In the tube frame of a small aircraft this fitting joins the end of a 16 mm tube at right angles to a 25 mm tube that runs through, without drilling either. The 16 mm tube is a rotor strut or a landing leg, and its end stops 13.5 mm from the other's axis; on a hard landing a leg pushes with about 480 N along itself and 430 N sideways. At the struts a flat panel lies parallel to both tubes, 18 mm from their common plane, and the fitting must be placed along the 25 mm tube before it is fixed; seven go into each craft, 14 a year.

It must slide along one tube, then grip it, and hold the other for good. So one end is a slit ring closed by a single M4 screw, and the other a plain socket for epoxy.

The block is 20 × 62 × 30 mm, milled from 6061-T6 bar. Its 30 mm height reaches 15 mm from the tubes' plane, 3 mm clear of the panel. The ring is bored 25.05 mm, with a 2 mm slit on the side away from the socket. The screw sits 18.5 mm from the axis and leaves 3.7 mm of metal beside the bore.

The socket is 16.1 mm and reaches 38 mm from the axis, so 24.5 mm of tube is bonded. That is 1,230 mm² of glue, and 480 N loads it at under 0.4 MPa.

CAD program (CadQuery, mm):

```python
"""Tee. A slit ring on a spar or keel along x, with a socket toward -y for a bonded strut or leg."""

import cadquery as cq

HOLE = {3: 3.4, 4: 4.5, 5: 5.5, 8: 9}  # clearance holes
SPAR_D = 25
STRUT_D = 16
SLIT = 2
CLAMP_PLAY = 0.05
LEAD_IN = 0.5
BLOCK, EAR, PINCH_AT = 30, 24, 18.5  # the block's height; reach of the slit ear and place of its screw, from the 25 mm tube's axis
TEE_W = 20
TEE_REACH = 38
SOCKET_D = STRUT_D + 0.1

tee = cq.Workplane("XY", origin=(0, (EAR - TEE_REACH) / 2, 0)).box(TEE_W, EAR + TEE_REACH, BLOCK)

# the spar's bore, with its lead-in chamfer
tee = tee.faces(">X").workplane(origin=(0, 0, 0)).hole(SPAR_D + CLAMP_PLAY)
tee = tee.faces(">X").edges("%CIRCLE").chamfer(LEAD_IN)

# the strut's socket, with its lead-in chamfer
tee = tee.faces("<Y").workplane(origin=(0, 0, 0)).hole(SOCKET_D, TEE_REACH)
tee = tee.faces("<Y").edges("%CIRCLE").chamfer(LEAD_IN)

tee = tee.cut(cq.Workplane("XY").box(TEE_W, EAR, SLIT, centered=(True, False, True)))

# an M4 screw's way: clear as far as the slit, tapped beyond it
tee = tee.faces("<Z").workplane(origin=(0, PINCH_AT, 0)).cboreHole(4, HOLE[4], BLOCK / 2)

result = tee
```
